A drone's battery plugs onto a block of spring contacts that stands up through a window in the floor of the battery well. Water must not get past the block into the electronics when the battery is out.

Sizes from the block's centre:

- block 18.4 x 4.6 mm, with a flange 22.8 x 9.0 mm below the floor;
- window 19.4 x 5.6 mm, so the block may sit up to 0.5 mm off centre;
- a screw boss 5 mm across under the floor beyond each end of the flange, 14.3 mm along and 1.0 mm to one side, which reaches 1.2 mm below the floor's underside;
- 1.0 mm between the flange's top and the floor's underside, once assembled.

The block is soldered to a circuit board, so the seal should press on it with no more than about 5 N. It must stay in place while the shell is lowered over it by hand. Splashes and salt; 50,000 a year.

The gap is flat and only 1 mm high, and the force on the solder joints is limited. That suits soft closed-cell EPDM foam, cut from sheet with a steel-rule die. A moulded seal would need a dearer tool and gain nothing here.

The sheet is 1.5 mm thick and is squeezed by a third. At about 30 kPa, the 86 mm² that bear on the floor press with 2.6 N.

The outside is 22.2 x 9.0 mm, as wide as the flange but 0.6 mm shorter than the brief has it. The inside is 18.5 x 4.7 mm, so the block itself centres the ring with 0.05 mm to spare. The strip is then 2.15 mm wide along the sides and 1.85 mm at the ends. With the block 0.5 mm off centre, 1.2 mm of it still lies under the floor on the narrow side, and 0.9 mm at the narrow end.

The screw bosses set the ring's length. At 22.8 mm its ends would clear them by only 0.4 mm, and with the block 0.5 mm off centre lengthwise they would run 0.1 mm into one. At 22.2 mm, 0.2 mm is left to the boss.

The flange, at 22.8 mm, runs into the boss in the same way, and since the boss reaches 0.2 mm below the flange's top, it can keep the shell from seating. The contact block's designer is therefore asked to shorten the flange to 22.2 mm as well, before the blocks are made.

The foam is self-adhesive and sticks to the flange before the shell comes down.

The part in build123d (millimetres):

```python
"""Contact gasket. Seals the contact block's flange against the underside of the well."""

from build123d import *

CONTACT_W = 18.4
CONTACT_L = 4.6
CONTACT_RIM = (1.9, 2.2)  # at the ends, where it clears the screw bosses, and along the sides
CONTACT_GASKET = [(CONTACT_W + 2 * end, CONTACT_L + 2 * side, 0.5 + side) for end, side in (CONTACT_RIM, (0.05, 0.05))]  # outside and inside
FOAM_T = 1.5


def flat_gasket(outer, inner, thickness):
    with BuildPart() as gasket:
        with BuildSketch():
            RectangleRounded(*outer)
            RectangleRounded(*inner, mode=Mode.SUBTRACT)
        extrude(amount=thickness)
    return gasket.part


result = flat_gasket(*CONTACT_GASKET, FOAM_T)
```
